Two clamp halves grip a drone's motor pod on the end of its arm tube, and this is the lower one; 6,000 are needed a year. From the point where the rotor's axis crosses the arm's, the 32 mm tube with its 1.2 mm wall ends 45 mm inboard and has a 4.2 mm hole in its underside at 62, which must set the pod upright; the upper half covers the tube as far as 79, has its flat face at the height of the arm's axis, and has M3 threads at 53 and 70, each 20.7 mm to either side. A 9 mm bundle of wires leaves the tube 5.5 mm below its axis and runs on into the pod, the rotor lifts with up to 160 N, and everything gets wet.

Lift tips the pod about the inner end of the clamp, so the cap must hold 160 × 79 / 34 = 370 N near the tube's end. That is light work for a 2 mm shell of cast aluminium, stiffened by three ribs 1.3 mm high.

The cap stops 0.5 mm short of the upper half's face. The four screws therefore squeeze the tube and not the flanges. Their heads sit in recesses with 3.5 mm of metal under them.

A peg in the bed stands 1.4 mm high, enough to pass through the tube's wall, and enters its hole: the pod can go on only upright. The wall behind the tube's end has a notch for the wires, 22 mm wide and reaching 10 mm below the arm's axis.

At 6,000 a year die casting pays, and it forms everything here. Holes, recesses and peg all have draft along one direction, so nothing is machined afterwards.

The model, in CadQuery:

```python
"""Clamp cap."""

from math import radians, tan
import cadquery as cq

DIE_DRAFT = 2  # die castings
TUBE_D = 32
POD_BOTTOM = -11
CLAMP_END, CLAMP_ROOT, TUBE_END = -79, -42, -45
CLAMP_D, CLAMP_W, CLAMP_GAP, CLAMP_FLANGE = 36, 50, 0.5, 6
CLAMP_RIBS = [-77, -62, -46]
CLAMP_SCREWS = [(x, y) for x in (-70, -53) for y in (-20.7, 20.7)]
CLAMP_SEAT = -4  # under the screw heads
PEG_X = -62  # clocks the pod on its tube
NECK_WAY = 26
DOWN = cq.Plane(origin=(0, 0, 0), xDir=(1, 0, 0), normal=(0, 0, -1))


def slope(angle):
    return tan(radians(angle))


def pin(at, way, d, length, draft):
    """A round boss or hole; it narrows by the draft."""
    return cq.Solid.makeCone(d / 2, d / 2 - length * slope(draft), length, cq.Vector(*at), cq.Vector(0, 0, way))


def pad(x0, x1, width, depth, draft):
    """A block drawn down from the arm's axis with draft."""
    return cq.Workplane(DOWN).center((x0 + x1) / 2, 0).rect(x1 - x0, width).extrude(depth, taper=draft)


def tube_bed():
    tube = cq.Workplane("YZ").circle(TUBE_D / 2).extrude(-100)
    return tube.intersect(pad(-110, TUBE_END + 0.6, 2 * CLAMP_W, TUBE_D, DIE_DRAFT))


def saddle():
    """The ribbed clamp with its flanges, below the arm's axis."""
    r = CLAMP_D / 2
    outline = [(CLAMP_END, 0)]
    for x in CLAMP_RIBS:
        outline += [(x - 2, r), (x - 1.6, r + 1.3), (x + 1.6, r + 1.3), (x + 2, r)]
    outline += [(CLAMP_ROOT + 2, r), (CLAMP_ROOT + 2, 0)]
    return (
        cq.Workplane("XY")
        .polyline(outline)
        .close()
        .revolve(360, (0, 0, 0), (1, 0, 0))
        .intersect(pad(CLAMP_END + 0.4, CLAMP_ROOT - 0.6, 2 * CLAMP_W, CLAMP_D, 1.5))
        .union(pad(CLAMP_END + 3, CLAMP_ROOT - 4, CLAMP_W, CLAMP_FLANGE + 1, DIE_DRAFT))
    )


def cap_notch():
    return pad(TUBE_END - 1, -25, NECK_WAY - 4, -(POD_BOTTOM + 1), 4)


def screw_holes(way, d, length):
    hole = pin((0, 0, CLAMP_SEAT), way, d, length, -3)
    return cq.Workplane("XY").pushPoints(CLAMP_SCREWS).eachpoint(lambda loc: hole.moved(loc), True)


gap = cq.Workplane("XY", origin=(CLAMP_ROOT, 0, -CLAMP_GAP)).box(100, 100, 10, centered=(True, True, False))

cap = (
    saddle()
    .cut(gap)
    .cut(tube_bed())
    .cut(cap_notch())
    .union(cq.Workplane(obj=pin((PEG_X, 0, -TUBE_D / 2 - 0.5), 1, 4, 1.9, 5)))
    .cut(screw_holes(-1, 5.9, 10))
    .cut(screw_holes(1, 3.3, 4))
)

result = cap
```
